- Job: carries a mirror that turns a laser beam through 90°, and tilts by ±2° on three points.
- Datum: the centre of the part's back. The incoming and outgoing beams cross 24 mm in front of it, on the mirror's surface.
- Mirror: 25.4 x 6.35. A ring with a 2.15 mm recess holds it through an O-ring squeezed to 0.8. Two M2 screws on a 31 mm circle reach 4.8 mm in.
- Three ball tips push on the back, at the corners of a right angle with 26 mm arms, centred on the datum. Seen on the back, with the sideways beam to the right, the right angle's corner is at the top right, and its arms run left and down. They need hardened seats, 7 in diameter and 3.5 thick.
- Two springs pull 15 N each, midway along the two arms. They are 4.5 mm in diameter, and their eyes hook on headed posts, 2 x 8, pressed in last. The springs' fixed pins are 6 mm behind the back, 9.5 mm from the posts.
- 600 a year.

A solid 45° wedge puts the mirror and its three support points in one stiff piece. I mill it from 6061, with a back 36 mm square that just surrounds the seats at ±13 mm.

The mirror stands 6.35 - 5 = 1.35 mm proud of its 5 mm seat, which fills the ring's recess together with the O-ring. Measured square to the back, that is 1.9 mm. The slanted face therefore crosses the axis at 22 mm, and the beams meet on the glass at 23.9. This leaves 4 mm at the thin end.

The hardened seats lie in three pockets in the back, 3.5 mm deep.

The springs end in notches 6 mm wide, open at the wedge's edges. Each post stands 9.5 - 6 = 3.5 mm in from the back and is pressed in from the edge, through the spring's eye. A closed hole would give no way in for a headed post.

The part in CadQuery (millimetres):

```python
"""Wedge."""

import math
import cadquery as cq

X, Y, Z = cq.Vector(1, 0, 0), cq.Vector(0, 1, 0), cq.Vector(0, 0, 1)
PITCH = {2: 0.4, 2.5: 0.45, 3: 0.5, 4: 0.7, 5: 0.8, 6: 1, 8: 1.25, 10: 1.5}
CORE = {2: 1.6, 2.5: 2.05, 3: 2.5, 4: 3.3, 5: 4.2, 8: 6.8, 10: 8.5}
GLUE_GAP = 0.1
PAD_D = 7
PAD_T = 3.5
MIRROR_SEAT = 25.5
MIRROR_DEPTH = 5
WEDGE_W = 36
WEDGE_THIN = 4
WEDGE_ARM = 13
WEDGE_FACE = cq.Plane(origin=(WEDGE_THIN + WEDGE_W / 2, 0, 0), xDir=(1, 1, 0), normal=(1, -1, 0))
WEDGE_POINTS = [(-WEDGE_ARM, WEDGE_ARM), (WEDGE_ARM, WEDGE_ARM), (-WEDGE_ARM, -WEDGE_ARM)]  # y and z of pivot, yaw screw and pitch screw
WEDGE_SPRINGS = [(0, WEDGE_ARM, Z), (-WEDGE_ARM, 0, -Y)]  # y, z, and the side that their pins come from
WEDGE_SPRING_HOLE = 6
NOTCH_UNDER = 2.6
WEDGE_PIN_D = 2
WEDGE_PIN_L = 8
WEDGE_PIN_X = 3.5
WEDGE_PIN_OVER = 1
RING_T = 3.2
RING_PCD = 31


def drill(part, plane, points, d, depth):
    return part.copyWorkplane(cq.Workplane(plane)).pushPoints(points).hole(d, depth)


def tap(part, plane, points, m, reach):
    """A blind thread for a screw that reaches so far in."""
    depth = math.ceil(reach + 1.6 * PITCH[m])
    part = drill(part, plane, points, m, depth)
    return drill(part, plane, points, CORE[m], depth + 2 * PITCH[m])


half, tip = WEDGE_W / 2, WEDGE_THIN + WEDGE_W - 1
wedge = (
    cq.Workplane("XY")
    .polyline([(0, -half), (WEDGE_THIN, -half), (tip, half - 1), (tip, half), (0, half)])
    .close()
    .extrude(half, both=True)
)
wedge = drill(wedge, WEDGE_FACE, [(0, 0)], MIRROR_SEAT, MIRROR_DEPTH)
wedge = tap(wedge, WEDGE_FACE, [(-RING_PCD / 2, 0), (RING_PCD / 2, 0)], 2, 8 - RING_T)
wedge = (
    wedge.copyWorkplane(cq.Workplane("YZ"))
    .pushPoints(WEDGE_POINTS)
    .circle((PAD_D + GLUE_GAP) / 2)
    .cutBlind(PAD_T)
)
for y, z, side in WEDGE_SPRINGS:
    notch = cq.Plane(cq.Vector(0, y, z) - side * NOTCH_UNDER, X, side)
    wedge = wedge.cut(
        cq.Workplane(notch)
        .slot2D(2 * WEDGE_PIN_X + WEDGE_SPRING_HOLE, WEDGE_SPRING_HOLE)
        .extrude(half)
    )
    pin = cq.Plane(cq.Vector(WEDGE_PIN_X, y, z) + side * WEDGE_PIN_OVER, X, side)
    wedge = drill(wedge, pin, [(0, 0)], WEDGE_PIN_D, WEDGE_PIN_L)

result = wedge
```
